- 6,000 a year for a school quadcopter that is often crashed and repaired.
- Job: the bottom layer of a side wing. It takes half the lift of two motors, 3.7 N each, and carries two speed controllers on its upper face.
- Datum: craft centre, x outboard, y aft. Motor axes at (90, -87) and (90, 87); the motors' feet are 15 mm above this layer's underside.
- Motor screws are driven from below, through this layer; their heads reach 9.9 mm from the motor axis.
- Spacers, 4 mm, M2 screws: three at radius 13.5 mm round each motor axis, one pointing straight away from the other motor; also at (87.7, -21.9), (69.9, -25.0), (92.5, 24.9) and (74.6, 26.8).
- Root block: x 22.5 to 27.5, y -32 to -6, M2 threads at (25, -28) and (25, -10). The body's face is at x = 22.5.
- Controllers: 16.1 mm wide, one along each arm, centred 36 mm from the motor axis. Each is held by a 2.5 mm cable tie.

The motor screws decide the pads: each is a ring with a 22.5 mm hole, so a key reaches all four heads and a motor can be changed with the wing in place. The ring is 4.5 mm wide, just enough for a 4 mm spacer, with 1.15 mm of land on each side of the screw hole.

The plate is routed from 1.5 mm phenolic laminate, cheap enough to treat as a spare. Along each 22 mm arm run three pairs of 9.5 x 3 mm slots, 14.8 mm apart across the arm. A tie drops through one pair, close against the controller's sides. Ovals between the slots save mass.

The root has an extra window, and beside it about 16.5 mm of width remains. There, 3.7 N × 58 mm = 215 N·mm over 6.2 mm³ gives 35 MPa, against about 100 MPa for the laminate.

The part in build123d (millimetres):

```python
"""Lower wing."""

import math
from build123d import *

SIDES = (1, -1)
FRONT, REAR = -1, 1
PLATE = 1.5
SCREW_HOLE = 2.2
MOTOR_X, MOTOR_Y = 90, 87
ARM_W = 22
PAD_D = 31.5
RING_D = 23.5
ARM_ANGLE = {FRONT: 10, REAR: 6}
ROOT_SWEEP = 29
POST_CIRCLE = 27
POST_OFFSET = 9
POST_STATION = {FRONT: 64.5, REAR: 61.5}
OVAL, TIE_SLOT, TIE_OFFSET, SLOT_STATIONS = (12, 6.5), (9.5, 3), 7.4, (22.5, 37.5, 52.5)
WING_WINDOWS = [[(76, -21), (83.5, -16), (84.5, 2), (72, -4)], [(69, 2), (69, 10), (86.5, 19.5), (85.5, 11)],
                [(42.5, -15), (42.5, -5), (56, 2.5), (56, -7.5)]]
ROOT_WINDOW = [(32, -21.5), (32, -12), (39.5, -8), (39.5, -17.5)]
ROOT_HOLES, SPARE_HOLE = [(50, 3.5), (50, -16)], 2
BAY = 21  # half the width between the side plates
SIDE_X = BAY + PLATE
WING_PLAY = 0.1
BLOCK, BLOCK_Y = (5, 26), -19
BLOCK_X = SIDE_X + BLOCK[0] / 2
BLOCK_WING_PITCH = 18


def polar(r, angle):
    return Vector(r * math.cos(math.radians(angle)), r * math.sin(math.radians(angle)))


def on_arm(end, station, offset=0):
    """A point of the +x wing: so far from a motor along its arm, and so far outboard of the arm's middle."""
    a = ARM_ANGLE[end]
    return Vector(MOTOR_X, end * MOTOR_Y) + polar(station, -end * (90 + a)) + polar(offset, -end * a)


def arm_turn(end):
    return end * (90 - ARM_ANGLE[end])


def crossing(p, p_angle, q, q_angle):
    d, e = polar(1, p_angle), polar(1, q_angle)
    return p + d * ((q - p).cross(e).Z / d.cross(e).Z)


def rounded(corners, radius=0):
    """A polygon whose corners (x, y) or (x, y, radius) are rounded."""
    with BuildSketch() as shape:
        points = [tuple(c)[:2] for c in corners]
        turns = sum(a[0] * b[1] - b[0] * a[1] for a, b in zip(points, points[1:] + points[:1]))
        Polygon(*(points if turns > 0 else points[::-1]), align=None)
        for c in corners:
            if r := (c[2] if len(c) > 2 else radius):
                fillet(shape.vertices().sort_by_distance((c[0], c[1], 0))[0], r)
    return shape.sketch


WING_POSTS = [*[Vector(MOTOR_X, end * MOTOR_Y) + polar(POST_CIRCLE / 2, end * 90 + 120 * k) for end in SIDES for k in range(3)],
              *[on_arm(end, POST_STATION[end], s * POST_OFFSET) for end in SIDES for s in SIDES]]
ROOT_SCREWS = [Vector(BLOCK_X, BLOCK_Y + s * BLOCK_WING_PITCH / 2) for s in SIDES]


def wing_outline():
    """What both layers of a wing share: two arms with round pads, the swept root, three windows and the screw holes."""
    half, outer = ARM_W / 2, SIDE_X + BLOCK[0]
    root = {end: BLOCK_Y + end * BLOCK[1] / 2 for end in SIDES}
    crotch = {end: crossing(Vector(outer, root[end]), ROOT_SWEEP, on_arm(end, 0, -half), arm_turn(end)) for end in SIDES}
    waist = crossing(on_arm(FRONT, 0, half), arm_turn(FRONT), on_arm(REAR, 0, half), arm_turn(REAR))
    at = lambda p, r=0: (p.X, p.Y, r)
    with BuildSketch() as wing:
        add(rounded([(SIDE_X + WING_PLAY, root[FRONT]), (outer, root[FRONT]), at(crotch[FRONT], 4), at(on_arm(FRONT, 0, -half)),
                     at(on_arm(FRONT, 0, half)), at(waist, 100), at(on_arm(REAR, 0, half)), at(on_arm(REAR, 0, -half)),
                     at(crotch[REAR], 6), (outer, root[REAR], 2), (SIDE_X + WING_PLAY, root[REAR])]))
        with Locations(*[on_arm(end, 0) for end in SIDES]):
            Circle(PAD_D / 2)
        fillet([v for v in wing.vertices() if MOTOR_Y - PAD_D / 2 < abs(v.Y) < MOTOR_Y - 5], 4)
        for window in WING_WINDOWS:
            add(rounded(window, 1.2), mode=Mode.SUBTRACT)
        with Locations(*WING_POSTS, *ROOT_SCREWS):
            Circle(SCREW_HOLE / 2, mode=Mode.SUBTRACT)
        with Locations(*ROOT_HOLES):
            Circle(SPARE_HOLE / 2, mode=Mode.SUBTRACT)
    return wing.sketch


a, b = OVAL[0] / 2 + 0.5, OVAL[1] / 2
oval = rounded([(a, 0), (a - 3, b), (3 - a, b), (-a, 0), (3 - a, -b), (a - 3, -b)], 1.8)
with BuildPart() as wing:
    with BuildSketch():
        add(wing_outline())
        add(rounded(ROOT_WINDOW, 1.2), mode=Mode.SUBTRACT)
        for end in SIDES:
            with Locations(*[Location(on_arm(end, s), arm_turn(end)) for s in SLOT_STATIONS]):
                add(oval, mode=Mode.SUBTRACT)
                with GridLocations(0, 2 * TIE_OFFSET, 1, 2):
                    SlotOverall(*TIE_SLOT, mode=Mode.SUBTRACT)
    extrude(amount=PLATE)
    with Locations(*[on_arm(end, 0) for end in SIDES]):
        Hole(RING_D / 2 - 0.5)

result = wing.part
```
